- Closes one end of a small robot's open frame and serves as its nose.
- Datum: robot's centre at floor level; y toward this end, z up, mm.
- Frame: flat outer faces at z 70 (top) and z 27 (bottom), both ending at y 104. Its side walls, inner faces at x ±69.5, run on to y 126.
- M3 threads in both faces at x ±62.5, y 99.
- A deck on the top face ends at y 93, a floor plate under the bottom face at y 93.5.
- An ultrasonic ranger looks out level through the nose: two heads 16 across, 26 apart, at z 46.3. Its bracket takes two M2.5 screws at x ±28, at the same height.
- Pupils bolt on accessories with M2.5 screws and lead their cables inside.
- Load: 100 N from a table leg, mid-width at z 35.
- Hard school use; 2,000 a year.

The panel must bear a hard bump and still come off easily. Folded aluminium 5052-H32, 1.5 mm thick and laser cut, does both without a mould. Powder coat protects it.

Four folds give a flat nose 27 mm high between two 30° slopes, which end in flanges above and below the frame. The panel so clasps the frame, and its depth stiffens it against the bump. Two screws hold it above and two below. The lower two take most of the bump: 100 × 35 / 43 / 2 = 41 N each.

It is 138 mm wide, which leaves 0.5 mm to each side wall. The flanges end at y 94, 1 mm from the deck and 0.5 from the floor plate.

The ranger's holes are 16.2 mm. Toward each side of the nose, an 8.2 mm cable hole sits in a ring of six M2.5 holes; the upper slope has the same with four. All are cut in the flat blank.

CAD program (CadQuery, mm):

```python
"""End panel. Origin at the robot's centre on the floor, z up; this end lies toward -y, so the brief's y is negative here."""

import math
import cadquery as cq

SHEET, BEND_R = 1.5, 1.5
BODY_TOP = 70
BODY_BOTTOM = 27
NOSE_Y, NOSE_TOP, NOSE_BOTTOM, SLOPE = 126.3, 58.9, 32, 30
PANEL_W, PANEL_EDGE_Y = 138, 94
SCREW_X = 62.5
PANEL_SCREW_Y = 99
M3_CLEAR = 3.5
M25_CLEAR = 2.8
RANGER_Z, RANGER_PITCH, RANGER_D, RANGER_SCREW_X = 46.3, 26, 16.2, 28  # the large holes take the two transducers of an HC-SR04 ranger
PATTERN_D, FACE_PATTERN_X, FACE_PATTERN_R, SLOPE_PATTERN_X, SLOPE_PATTERN_R, SLOPE_PATTERN_AT = 8.2, 47.8, 8.1, 55, 10, 12.7
FACE_PATTERN_ANGLES, SLOPE_PATTERN_ANGLES = (0, 45, 135, 180, 225, 315), (30, 150, 210, 330)


def polar(radius, angle):
    return radius * math.cos(math.radians(angle)), radius * math.sin(math.radians(angle))


RISE = math.tan(math.radians(SLOPE))
PANEL_TOP, PANEL_BOTTOM = BODY_TOP + SHEET, BODY_BOTTOM - SHEET
PANEL_FOLDS = [(-PANEL_EDGE_Y, PANEL_TOP), ((PANEL_TOP - NOSE_TOP) / RISE - NOSE_Y, PANEL_TOP), (-NOSE_Y, NOSE_TOP),
               (-NOSE_Y, NOSE_BOTTOM), ((NOSE_BOTTOM - PANEL_BOTTOM) / RISE - NOSE_Y, PANEL_BOTTOM), (-PANEL_EDGE_Y, PANEL_BOTTOM)]
NOSE_FACE = cq.Workplane("XZ", origin=(0, -NOSE_Y, RANGER_Z))
SLOPE_FACE = cq.Workplane(cq.Plane((0, *PANEL_FOLDS[1]), (1, 0, 0), (0, -RISE, 1))).center(0, -SLOPE_PATTERN_AT)


def hole_pattern(face, pattern_x, radius, angles):
    """An accessory pattern at each side of the face: a cable hole in a ring of screw holes."""
    centres = [(-pattern_x, 0), (pattern_x, 0)]
    ring = [polar(radius, a) for a in angles]
    screws = [(x + dx, y + dy) for x, y in centres for dx, dy in ring]
    return (
        face.pushPoints(centres).circle(PATTERN_D / 2)
        .pushPoints(screws).circle(M25_CLEAR / 2)
        .extrude(-SHEET)
    )


# folded sheet, open at the back and at both ends
panel = (
    cq.Workplane("YZ")
    .polyline(PANEL_FOLDS).close()
    .extrude(PANEL_W / 2, both=True)
    .edges("|X and (not >Y)").fillet(BEND_R + SHEET)
    .faces(">Y or <X or >X").shell(-SHEET)
)

ranger_holes = (
    NOSE_FACE
    .pushPoints([(-RANGER_PITCH / 2, 0), (RANGER_PITCH / 2, 0)]).circle(RANGER_D / 2)
    .pushPoints([(-RANGER_SCREW_X, 0), (RANGER_SCREW_X, 0)]).circle(M25_CLEAR / 2)
    .extrude(-SHEET)
)

panel = (
    panel
    .cut(ranger_holes)
    .cut(hole_pattern(NOSE_FACE, FACE_PATTERN_X, FACE_PATTERN_R, FACE_PATTERN_ANGLES))
    .cut(hole_pattern(SLOPE_FACE, SLOPE_PATTERN_X, SLOPE_PATTERN_R, SLOPE_PATTERN_ANGLES))
)

result = (
    panel
    .copyWorkplane(cq.Workplane("XY", origin=(0, -PANEL_SCREW_Y, PANEL_TOP)))
    .pushPoints([(-SCREW_X, 0), (SCREW_X, 0)])
    .hole(M3_CLEAR)
)
```
